- The pendant stands on top of a drum clock and holds the ring by which the clock is carried.
- Datum: the crown of the drum, with height measured outward.
- Drum: brass tube, 110 mm outside, 1.5 mm wall; it may be drilled. Inside, the movement's plates begin 10 mm below the outer surface.
- Ring: 3.3 mm wire on a 15.6 mm mean radius. It passes through from side to side, 9.2 mm above the drum, and must swing from the drum's back to the bezel.
- The open back door rests on the pendant. Its hinge is 38 mm behind and 1.3 mm above the crown, and it must lean forward past upright.
- Pull: 60 N outward. Indoor use.
- Yearly need: 400.

I turn the pendant from brass rod in one piece with its stud, then cross-drill and polish it. The M6 stud goes through the drum's wall and ends 8 mm below its outer surface, which is enough for a spring washer and nut and stays 2 mm clear of the plates. A 6.5 mm pilot centres it in the wall.

The relief behind the thread is 4.7 mm across. At 60 N it sees 60 / 17.3 = 3.5 MPa, so the pull doesn't govern the size.

The eye does. The wire is curved, so over the 8.4 mm ball it needs about 3.9 mm of height, and a 4.6 mm hole lets it swing freely. The ball leaves 1.9 mm of brass on each side of the eye and 2.4 mm above it. Its top stands 13.9 mm above the drum, and the open door leans on it about 16° above level. A 16 mm base steadies the pendant on the drum, and the washer inside passes the pull to the thin wall.

The model, in OpenSCAD:

```openscad
// Pendant.

$fn = 96;

M6_CLEAR = 6.6;
PENDANT_BALL_R = 4.2;
PENDANT_BALL_H = 9.7;
EYE_D = 4.6;
EYE_H = 9.2;

// Points of the short arc from a to b, without a itself.
// It bulges to the left of the way from a to b if r > 0, else to the right.
function radius_arc(a, b, r) =
    let (
        d = b - a,
        l = norm(d),
        side = sign(r),
        c = (a + b) / 2 + side * sqrt(r * r - l * l / 4) * [d.y, -d.x] / l,
        start = atan2(a.y - c.y, a.x - c.x),
        sweep = -side * 2 * asin(l / 2 / abs(r)),
        n = ceil($fn * abs(sweep) / 360)
    )
    [
        for (i = [1 : 1 : n - 1])
            let (t = start + sweep * i / n)
            c + abs(r) * [cos(t), sin(t)],
        b
    ];

module pendant() {
    neck_bottom = [3.2, 5.3];
    neck_top = [3.1, 6.9];
    ball_side = [PENDANT_BALL_R, PENDANT_BALL_H];
    ball_top = [0, PENDANT_BALL_H + PENDANT_BALL_R];

    rotate_extrude()
        polygon([
            [0, -8],
            // M6, its relief, and a pilot in the drum's wall
            [6 / 2, -8],
            [6 / 2, -2.9],
            [4.7 / 2, -2.9],
            [4.7 / 2, -1.4],
            [(M6_CLEAR - 0.1) / 2, -1.4],
            [(M6_CLEAR - 0.1) / 2, 0],
            [8, 0],
            [8, 0.6],
            [6, 3],
            [5.7, 3],
            neck_bottom,
            each radius_arc(neck_bottom, neck_top, 1.5),
            each radius_arc(neck_top, ball_side, -PENDANT_BALL_R),
            each radius_arc(ball_side, ball_top, -PENDANT_BALL_R)
        ]);
}

module eye() {
    translate([0, 0, EYE_H])
        rotate([90, 0, 0])
            cylinder(d = EYE_D, h = 4 * PENDANT_BALL_R, center = true);
}

difference() {
    pendant();
    eye();
}
```
